One small piece has to hold down the front edge of a robot's circuit board; nothing else fastens the board.

Datum: midway between two posts under the board, on its top face, with y toward the tail. M4 button-head screws go down into the posts at x = ±12. The board's front edge is at y = -5.5. Sockets stand on the board outward of x = ±19.7, from y = 4 rearward.

Two loads matter. A hand leans on the middle of the piece with 50 N. A controller card is pulled upward out of its socket with 20 N at y = 48, which levers the board up against the piece's rear edge. Pupils remove it whenever they change the cells. Yearly need: 2,000, for indoor use.

A bar across both screws spreads their grip over the board, which two screw heads alone would not. I laser-cut it from 3 mm MDF, which is kind to the board's surface.

It is 34 mm long, which leaves 5 mm from each screw to its end and 2.7 mm to the sockets. From front to back it measures 11.8 mm in the middle. A hand's 50 N between screws 24 mm apart gives 300 N mm, or 17 MPa if the strip bears it alone; MDF takes about 23 MPa.

The card's pull turns the board about its front edge and presses on the strip's rear edge at y = 5.3 with about 100 N. Over the 25 mm of wood left beside the screw holes, that is about 14 MPa.

The front edge is slightly bowed and the corners are rounded, since hands meet it often.

CAD program (OpenSCAD, mm):

```openscad
// Clamp strip.

$fn = 96;

SHEET = 3; // MDF
M4_HOLE = 4.3;
POST_X = 12;
CLAMP_X = 17;
CLAMP_FRONT = -6.5;
CLAMP_REAR = 5.3;

eps = 0.01;
ARC_STEPS = 24; // segments per rounded corner

function unit(v) = v / norm(v);

// The arc of radius r that rounds corner c of a convex, counterclockwise outline.
function corner_arc(before, c, after, r) =
    let (
        u = unit(before - c),
        v = unit(after - c),
        half_angle = acos(u * v) / 2,
        centre = c + unit(u + v) * r / sin(half_angle),
        start = atan2(u.x, -u.y),
        sweep = 180 - 2 * half_angle
    )
    [for (i = [0 : ARC_STEPS])
        let (a = start + sweep * i / ARC_STEPS)
        centre + r * [cos(a), sin(a)]];

// A closed polygon; each corner is [x, y, radius].
module outline(corners) {
    n = len(corners);
    points = [for (c = corners) [c.x, c.y]];
    polygon([for (i = [0 : n - 1])
        each corner_arc(points[(i + n - 1) % n], points[i], points[(i + 1) % n], corners[i][2])]);
}

// The corners of a right half, followed by their mirror images.
function both_sides(half) = concat(
    half,
    [for (i = [len(half) - 1 : -1 : 0])
        if (half[i].x != 0) [-half[i].x, half[i].y, half[i][2]]]
);

module strip() {
    difference() {
        linear_extrude(SHEET)
            outline(both_sides([
                [0, CLAMP_FRONT - 0.5, 70],
                [CLAMP_X, CLAMP_FRONT + 1.6, 5],
                [CLAMP_X, CLAMP_REAR, 2.5]
            ]));
        for (x = [-POST_X, POST_X])
            translate([x, 0, -eps])
                cylinder(d = M4_HOLE, h = SHEET + 2 * eps);
    }
}

strip();
```
